Where a 480 V copper stud leaves a transformer's oil tank, an outdoor insulator has to seal it and keep it from turning. From the tank's flat seat, 92 mm across in a 3.42 mm wall, it enters a 56 mm hole with two 10.5 mm notches, 65 over both; outside lie a 65 x 73 x 1.5 mm stop washer and a 73.5 x 83.5 x 4 mm gasket to be squeezed 20%, and inside stands a ring whose 58 mm recess ends 21.4 mm behind the seat. The stud is 30 mm thick, with a 10.5 mm keyway that is in line with one notch and whose floor is 9 mm from its axis; its 50 mm collar, 39.2 mm out, presses on a 42 x 50 x 1 mm washer round a 30.2 x 38.5 x 3 mm seal, also squeezed 20%, a spring clamps everything with 13.5 kN, and 800 are needed yearly.

Porcelain bears weather and voltage, and the clamp only presses on it. The keys aren't round, so it is pressed to shape and fired, and its sealing and stop faces are ground.

Hard stops set both squeezes. A step 1.7 mm high under the 86 mm flange lands on the 1.5 mm washer and leaves the gasket 3.2 mm. On the 35 mm nose, a recess 1.4 mm deep and the 1 mm washer leave the seal 2.4 mm.

Two lugs, 9 mm wide and 62 over both, enter the wall's notches. They end 0.75 mm short of its inner face, so the inside ring can't press on them. A 9 mm rib in the 32 mm bore reaches to 10 mm from the axis and keys the stud.

I allow for firing 3% large or small: the lugs then span 63.9 mm at most, the 53 mm shank 54.6, and the bore is at least 31.

CAD program (build123d, mm):

```python
"""LV porcelain. The origin is on the axis at the flange's underside, 3.2 mm outside the tank's seat; z points out of the tank."""

from build123d import *

CUT = Mode.SUBTRACT
SQUEEZE = 0.2  # share of a flat gasket's thickness
WALL = 3.42
LV_GASKET, LV_STOP = (73.5, 83.5, 4), (65, 73, 1.5)  # a step under the flange centres the gasket and stops on a pressboard washer, which ends the squeeze
LV_GAP = LV_GASKET[2] * (1 - SQUEEZE)
LV_STEP = LV_GAP - LV_STOP[2]
LV_FLANGE_D, LV_FLANGE_H, LV_NOSE_D, LV_H = 86, 14, 66, 35
LV_SHANK_D, LV_SHANK_L, LV_BORE = 53, 22, 32
WALL_KEY, STUD_KEY = (9, 31), (9, 10)  # width and radius: the porcelain has two lugs in notches of the wall, and a rib in the stud's keyway
KEY_CORNER = 1.6
KEY_SHORT = 0.75
LV_SEAL, LV_RECESS_D = (30.2, 38.5, 3), 42  # sunk in the porcelain's nose
COLLAR_CUSHION = (LV_RECESS_D, 50, 1)
LV_RECESS_UP = LV_H + COLLAR_CUSHION[2] - LV_SEAL[2] * (1 - SQUEEZE)
RIB_END = 9


def outline(*corners):
    """A sketch through corners (u, v) or (u, v, radius)."""
    points = [corner[:2] for corner in corners]
    clockwise = sum(a[0] * b[1] - a[1] * b[0] for a, b in zip(points, points[1:] + points[:1])) < 0
    with BuildSketch() as sketch:
        Polygon(*(points[::-1] if clockwise else points), align=None)
        for u, v, radius in (corner for corner in corners if len(corner) == 3):
            fillet(sketch.vertices().sort_by_distance((u, v, 0))[0], radius)
    return sketch.sketch


inner, outer = (d / 2 for d in LV_STOP[:2])
with BuildPart() as porcelain:
    with BuildSketch(Plane.XZ):
        add(outline((LV_BORE / 2, -LV_SHANK_L), (LV_SHANK_D / 2, -LV_SHANK_L, 2), (LV_SHANK_D / 2, 1 - LV_STEP, 1),
                    (inner, 1 - LV_STEP), (inner, -LV_STEP), (outer, -LV_STEP, 0.5), (outer, 0, 0.8), (LV_FLANGE_D / 2, 0, 1),
                    (LV_FLANGE_D / 2, LV_FLANGE_H, 4), (LV_NOSE_D / 2 + 1, LV_FLANGE_H + 5, 4), (LV_NOSE_D / 2, LV_H, 4),
                    (LV_RECESS_D / 2, LV_H), (LV_RECESS_D / 2, LV_RECESS_UP, 0.8), (LV_BORE / 2, LV_RECESS_UP)))
    revolve(axis=Axis.Z)
    with BuildSketch():
        RectangleRounded(WALL_KEY[0], 2 * WALL_KEY[1], KEY_CORNER)
        Circle(LV_RECESS_D / 2, mode=CUT)
    extrude(amount=KEY_SHORT - LV_GAP - WALL)
    with BuildSketch(Plane.XY.offset(-LV_SHANK_L)) as rib:
        Circle(LV_RECESS_D / 2)
        Circle(LV_BORE / 2, mode=CUT)
        with Locations((0, STUD_KEY[1])):
            Rectangle(STUD_KEY[0], STUD_KEY[0], align=(Align.CENTER, Align.MIN))
        fillet(rib.vertices().sort_by_distance((0, STUD_KEY[1], 0))[:4], 1)
    extrude(amount=LV_SHANK_L + LV_H - RIB_END)

result = porcelain.part
```
